The user of a small flying camera aims its lens by finger. This part holds the lens module and tilts. Datum: tilt axis, x forward, z up; mm.
- Lens module: 8 x 8 x 4 with a barrel 5.1 across and 1.9 long in front; goes in from behind; its ribbon leaves rearward
- Case cheeks: inner faces 12.2 apart, outer faces 14.8 apart, eyes 2.2 across on the axis; the case splits level with the axis, so the pivots are laid into the lower half of the eyes and the lid closes over them
- One O-ring per side, 2 inside and 1 cord, to be squeezed by about a fifth, so that the tilt stays where it is put
- Tilt: at least 15° up and 20° down, with a stop at each end
- Case front: 6 behind the axis, from z -4.3 to 6.8
- Ground: 14 below the axis
- 60,000 a year, one per camera

The O-rings set the width: 12.2 mm between the cheeks less two gaps of 0.8 mm makes the head 10.6 mm wide. Its pivots are 2 mm across and 14.8 mm long over their ends, so they reach the cheeks' outer faces.

The module slides from behind into a pocket 8.2 mm square, with about 1.2 mm of wall at its sides. A round bezel in front stands 0.4 mm beyond the barrel, so a knock lands on plastic and not on glass. The body is only 5 mm deep, which leaves it room to swing in front of the case.

A small lever under the head gives the finger its hold, and its heel meets the case as the lower stop. It reaches 8.3 mm from the axis, so it stays more than 5 mm above the ground at any tilt. I mould it in ABS, which is stiff, keeps the pocket true and takes glue for the module. The mould parts along the middle, so both pivots come out round.

The model, in FreeCAD:

```python
"""Lens head."""

import math

import FreeCAD as App
import Part
from FreeCAD import Vector

PIVOT_D = 2
CHEEK_Y = (6.1, 7.4)
HEAD_X, HEAD_W, LENS_AXIS, MODULE_X = (-3.8, 1.2), 10.6, 2.2, 0.2  # from the pivot
MODULE = (4, 8, 8)
BARREL_D = 5.1
BEZEL_D = 7.2
BEZEL_X = 2.5
TAPER = math.tan(math.radians(0.6))


def module_pocket():
    """Room for the lens module, from behind the head."""
    depth = MODULE[0] + 0.5
    sections = []
    for x, grow in ((MODULE_X, 0), (MODULE_X - depth, depth * TAPER)):
        y = MODULE[1] / 2 + 0.1 + grow
        z = MODULE[2] / 2 + 0.1 + grow
        sections.append(Part.makePolygon([
            Vector(x, -y, LENS_AXIS - z),
            Vector(x, y, LENS_AXIS - z),
            Vector(x, y, LENS_AXIS + z),
            Vector(x, -y, LENS_AXIS + z),
            Vector(x, -y, LENS_AXIS - z),
        ]))
    pocket = Part.makeLoft(sections, True, True)
    barrel = Part.makeCylinder(BARREL_D / 2 + 0.1, BEZEL_X, Vector(0, 0, LENS_AXIS), Vector(1, 0, 0))
    return pocket.fuse(barrel)


half = MODULE[2] / 2 + 1.15


def head_section(y):
    """Rounded outline of the head at y, smaller towards the sides."""
    corner_r = 0.4
    r = corner_r - abs(y) * TAPER
    x0, x1 = HEAD_X[0] + corner_r, HEAD_X[1] - corner_r
    z0, z1 = LENS_AXIS - half + corner_r, LENS_AXIS + half - corner_r
    arcs = []
    for x, z, start in ((x1, z1, 0), (x0, z1, 90), (x0, z0, 180), (x1, z0, 270)):
        angles = [math.radians(start + a) for a in (0, 45, 90)]
        arcs.append([Vector(x + r * math.cos(a), y, z + r * math.sin(a)) for a in angles])
    edges = []
    for i, points in enumerate(arcs):
        edges.append(Part.Arc(*points).toShape())
        edges.append(Part.LineSegment(points[2], arcs[(i + 1) % 4][0]).toShape())
    return Part.Wire(edges)


head = Part.makeLoft([head_section(y) for y in (-HEAD_W / 2, 0, HEAD_W / 2)], True, True)

# finger lever, whose heel is the lower stop
lever_points = [
    (HEAD_X[0] + 0.5, LENS_AXIS - half + 0.3),
    (-4.8, -4),
    (-1.4, -8.2),
    (-0.8, -7.8),
    (-0.6, LENS_AXIS - half + 0.3),
]
lever_wire = Part.makePolygon([Vector(x, -1, z) for x, z in lever_points + lever_points[:1]])
lever = Part.Face(lever_wire).extrude(Vector(0, 2, 0))

bezel = Part.makeCylinder(BEZEL_D / 2, BEZEL_X, Vector(0, 0, LENS_AXIS), Vector(1, 0, 0))
pivot = Part.makeCylinder(PIVOT_D / 2, 2 * CHEEK_Y[1], Vector(0, -CHEEK_Y[1], 0), Vector(0, 1, 0))

head = head.fuse(lever).fuse(bezel).fuse(pivot).removeSplitter()
result = head.cut(module_pocket())
Part.show(result)
```
